A removable lid closes a thin-walled cable housing on a rotary table, and the housing's 2 mm walls need something for the lid's screws to hold. This part is welded inside the mouth, flush with the wall edges. The mouth measures 182 × 239 mm inside, with 2 mm radii at the folds. From its middle, the lid's ten M5 screws are at x = ±84.5 mm with y = ±37.7 and ±113 mm, and at x = 0 with y = ±113 mm. A 1 mm gasket lies between. Service needs a clear opening of at least 140 × 190 mm. Coolant reaches the joint. Make 200 a year.

A frame of the walls' 2 mm sheet would give an M5 thread only two and a half turns. A 5 mm thick frame gives six, so the lid can be opened repeatedly without weld nuts.

Stainless 304 matches the housing for welding and passivating. The ring is laser-cut in one piece, then its ten holes are tapped.

Its outside fills the 182 × 239 mm mouth, with 2 mm corner radii to seat in the folds. The sides are 13 mm wide, with the screws in the middle, 6.5 mm from either edge. That leaves a 156 × 213 mm opening, more than service asks, and a continuous flat land for the gasket.

CAD program (OpenSCAD, mm):

```openscad
// Cable housing frame.

$fn = 96;

SHEET = 2;
BEND_R = 2;
WINDOW_R = 4;
FRAME_T = 5;
FRAME_W = 13;
LOOP_W = 186;
LOOP_TOP = 87;
LOOP_BOTTOM = -156;
LOOP_INSET = 8.5;
LOOP_H = LOOP_TOP - LOOP_BOTTOM;
SCREW_D = 5;

// A centred w x h rectangle, drawn in by inset on every side, with rounded corners.
module outline(w, h, inset, radius) {
    offset(r = radius)
        square([w - 2 * (inset + radius), h - 2 * (inset + radius)], center = true);
}

function round_the_rim(w, h, inset, across, down) = [
    for (i = [0 : across], j = [0 : down])
        if (i == 0 || i == across || j == 0 || j == down)
            [(w - 2 * inset) * (i / across - 1 / 2),
             (h - 2 * inset) * (j / down - 1 / 2)]
];

LOOP_SCREWS = round_the_rim(LOOP_W, LOOP_H, LOOP_INSET, 2, 3);

linear_extrude(height = FRAME_T)
    difference() {
        outline(LOOP_W, LOOP_H, SHEET, BEND_R);
        outline(LOOP_W, LOOP_H, SHEET + FRAME_W, WINDOW_R);
        for (p = LOOP_SCREWS)
            translate(p)
                circle(d = SCREW_D);
    }
```
